Sheet on a laser cutting table rests on upright slats, and the slats need something to stand in. Three lines of supports run the length of the table, two pieces end to end in each line.

The table's clear length is 3240 mm between its end tubes. Bearers, 40 mm square, cross it every 540 mm; their tops are height zero. The two pieces of a line meet over the middle bearer. Slats are 3.04 mm thick and 70 mm high, with their lower edge at 20 mm and their tips at 90 mm. They stand 54 mm apart, the first 27 mm from the end tube. Operators change burnt slats by hand, without tools.

A full sheet puts 660 N on each 540 mm span of the middle line. The bearers can be welded to, and so can the end tubes, which reach from 40 mm below zero to 80 mm above it. 720 a year, preferably all alike.

Thirty slots and four notches in one flat outline make this a laser job: 6.35 mm S235 plate, 1620 mm long and 85 mm high.

The slots are 40 mm deep and 3.64 mm wide, so a slat drops in with 0.6 mm of play and lifts out by hand. The plate's top lies 30 mm below the slat tips, away from the sheet.

Underneath, notches 25 mm deep and 40.4 mm wide straddle the bearers and place the bar for welding. Both ends have a half notch. Only one is needed where two bars share the middle bearer, but having both lets one part serve all six places. The bar's outer end has no bearer under it: it must be welded to the end tube, which carries 330 N there.

Between bearers, 45 mm is left under a slot. 660 N spread over 540 mm bends it with 45 N m, or about 21 MPa. Beside a bearer, the neck between notch and slot is only 20 mm; if the bar were clamped there, 30 N m would put about 70 MPa on it.

CAD program (FreeCAD, mm):

```python
"""Slotted bar. Heights (z) are from the floor: the bearers' tops, zero in the brief, are at 600."""

import FreeCAD as App
import Part
from FreeCAD import Vector

SHEET = 3.04
PLATE = 6.35
SLATS = 60
SLAT_PITCH = 54
SLAT_Z = (620, 690)
COMB_L, COMB_Z = SLATS * SLAT_PITCH / 2, (575, 660)  # the bar's length; the heights of its lower and upper edges
BEARER = 40
BEARER_TOP = 600
BEARER_PITCH = COMB_L / 3


def pair(gap):
    return (-gap / 2, gap / 2)


def around(middle, gap):
    return (middle - gap / 2, middle + gap / 2)


def box(xs, ys, zs):
    """A block between two values on each axis."""
    return Part.makeBox(xs[1] - xs[0], ys[1] - ys[0], zs[1] - zs[0], Vector(xs[0], ys[0], zs[0]))


bar = box(pair(PLATE), (0, COMB_L), COMB_Z)
bar = bar.cut([box(pair(PLATE), around((k + 0.5) * SLAT_PITCH, SHEET + 0.6), SLAT_Z) for k in range(SLATS // 2)])
bar = bar.cut([box(pair(PLATE), around(k * BEARER_PITCH, BEARER + 0.4), (COMB_Z[0], BEARER_TOP)) for k in range(4)])

result = bar
Part.show(result)
```
